Slush thrown up by a robot's track must be kept out of a chain hatch in the 6 mm steel side of its chassis, and the cover comes off whenever the chain is oiled. The hatch is 50 mm wide and 58 high with 8 mm corners. M4 threads lie on its upright centre line, 37.5 above and below the middle. From that middle there is room for 45 towards the drive's bearing flange, 51 up and 47 down. Nothing presses on it but a hand. Four are needed a year.

Nothing loads this cover, so it is a flat plate of 2 mm 5052, laser-cut and powder-coated all over. It needs no bend.

It measures 64 by 89 with 12 mm corners. That laps the hatch by 7 mm at the sides and 15.5 at top and bottom, where the screws need the length anyway, and it stays inside the room on every side. The two 4.5 holes leave 4.7 mm of metal to the edge. With 2 mm of sheet, an M4x8 screw ends flush with the inside of the 6 mm wall, clear of the chain.

There is no gasket. The lap sheds slush but doesn't seal against standing water.

The model, in build123d:

```python
"""Chain cover. Shuts the side plate's hatch. Drawn flat about the hatch's middle: y runs along the hatch's height, z is the thickness"""

from build123d import *

X, Y, Z = Vector(1, 0, 0), Vector(0, 1, 0), Vector(0, 0, 1)
CLEAR = {3: 3.4, 4: 4.5, 5: 5.5, 6: 6.6, 8: 9}  # clearance holes by thread
SHEET_T = 2
HATCH_W = 50
HATCH_LAP = 7
HATCH_SCREW_Z = 37.5


def frame(origin, z=Z, x=None):
    """The place at origin whose z and x point the given ways."""
    return Location(Plane(origin=origin, z_dir=z, x_dir=x if x is not None else Y if abs(Vector(z).X) > 0.9 else X))


def rods(d, starts, way, length, mode=Mode.ADD):
    """Round bosses from each start along a way, in the part being built."""
    with Locations(*[frame(start, way) for start in starts]):
        Cylinder(d / 2, length, align=(Align.CENTER, Align.CENTER, Align.MIN), mode=mode)


def holes(d, starts, way, depth):
    """Holes from each start along a way, in the part being built."""
    rods(d, starts, way, depth, Mode.SUBTRACT)


with BuildPart() as cover:
    with BuildSketch():
        RectangleRounded(HATCH_W + 2 * HATCH_LAP, 2 * (HATCH_SCREW_Z + HATCH_LAP), 12)
    extrude(amount=SHEET_T)
    holes(CLEAR[4], [(0, -HATCH_SCREW_Z, 0), (0, HATCH_SCREW_Z, 0)], Z, SHEET_T)

result = cover.part
```
